Please design the motor pinion for a toy quadcopter's rotor drive. Heights are from the motor's front face.

The motor shaft is 1.0 across and 3.2 long. Round its foot stands the motor's fixed nose, 2.5 across and 0.5 high. Ten small ridges, 1.1 across their tips, run from 1.0 to 2.9. The wheel it drives is acetal: 28 teeth, module 0.3, 20° involute, profile shift -0.2, with its face from 1.3 to 2.9 and its axis 5.85 away. The reduction is 2.55 to 1. A fixed plate ends at 0.8 and has a 4.6 hole round the shaft. Blades pass overhead, so stay under 4.5.

At full thrust it carries 0.98 mN m at 35,600 rpm. If the rotor is blocked, the motor pushes with 3.5 mN m for 0.2 s before it is cut off. It runs dry, open to dust, at 0 to 40 °C. We need 800,000 a year, pressed on without glue.

Centres of 5.85 at module 0.3 give 39 teeth in all, which leaves 11 here. So few teeth have thin roots. A profile shift of +0.2 thickens them, and because the wheel has the opposite shift, the centre distance stays as it is. The tip circle comes to 3.96, which clears the 4.6 hole.

A blocked rotor is the worst load: 3.5 / 1.65 = 2.1 N on one tooth. Over 1.6 of face, with a form factor near 0.19 (the root is 0.42 thick, and the load acts 0.59 above it), that is about 23 MPa, which nylon stands. PA6 also runs well dry against acetal. At this number the teeth are moulded, all in one half of the tool.

The pinion is 2.3 wide and sits from 0.8 to 3.1, so it overlaps the wheel's face at both ends and its seating height may be 0.2 out either way. At 0.3 too low it would drag on the motor's nose. The bore is 0.99, with a lead-in 0.3 deep. The shaft's ridges sink into it and carry the torque. Each tooth is 0.045 thinner for backlash.

CAD program (FreeCAD, mm):

```python
"""Pinion. z = 0 is its lower end, 0.8 above the motor's front face."""

import math
import FreeCAD as App
import Part
from FreeCAD import Vector

MODULE = 0.3
PINION_TEETH = 11
SHIFT = 0.2
BACKLASH = 0.045  # off each wheel's tooth
MOTOR_SHAFT = 1
PINION_W = 2.3
PINION_PRESS = 0.01  # on the shaft itself; its ridges add 0.1 to the shaft's diameter


def polar(radius, angle):
    return Vector(radius * math.cos(math.radians(angle)), radius * math.sin(math.radians(angle)), 0)


def teeth(count, shift):
    """The outline of a 20 degree involute wheel with a tooth on +x."""
    pressure = math.radians(20)
    pitch = MODULE * count / 2
    base, tip, root = pitch * math.cos(pressure), pitch + MODULE * (0.9 + shift), pitch - MODULE * (1.25 - shift)
    involute = lambda a: math.tan(a) - a
    thickness = MODULE * (math.pi / 2 + 2 * shift * math.tan(pressure)) - BACKLASH
    half = lambda r: math.degrees(thickness / 2 / pitch + involute(pressure) - involute(math.acos(min(base / r, 1))))
    start = max(base, root)
    radii = [start + (tip - start) * k / 3 for k in range(4)]
    edges = []
    for k in range(count):
        at, step = 360 * k / count, 360 / count
        for side in (-1, 1):
            flank = Part.BSplineCurve()
            flank.interpolate([polar(r, at + side * half(r)) for r in radii])
            edges.append(flank.toShape())
            if root < start:
                edges.append(Part.LineSegment(polar(root, at + side * half(start)), polar(start, at + side * half(start))).toShape())
        edges.append(Part.Arc(polar(tip, at - half(tip)), polar(tip, at), polar(tip, at + half(tip))).toShape())
        edges.append(Part.Arc(polar(root, at + half(start)), polar(root, at + step / 2), polar(root, at + step - half(start))).toShape())
    return Part.Face(Part.Wire(Part.sortEdges(edges)[0]))


def lead_in_bore(d, length):
    lead_in = Part.makeCone(d / 2 + 0.15, d / 2, 0.3)
    return lead_in.fuse(Part.makeCylinder(d / 2, length - 0.3, Vector(0, 0, 0.3)))


outline = teeth(PINION_TEETH, SHIFT)
pinion = outline.extrude(Vector(0, 0, PINION_W))
pinion = pinion.cut(lead_in_bore(MOTOR_SHAFT - PINION_PRESS, PINION_W))

result = pinion
Part.show(result)
```
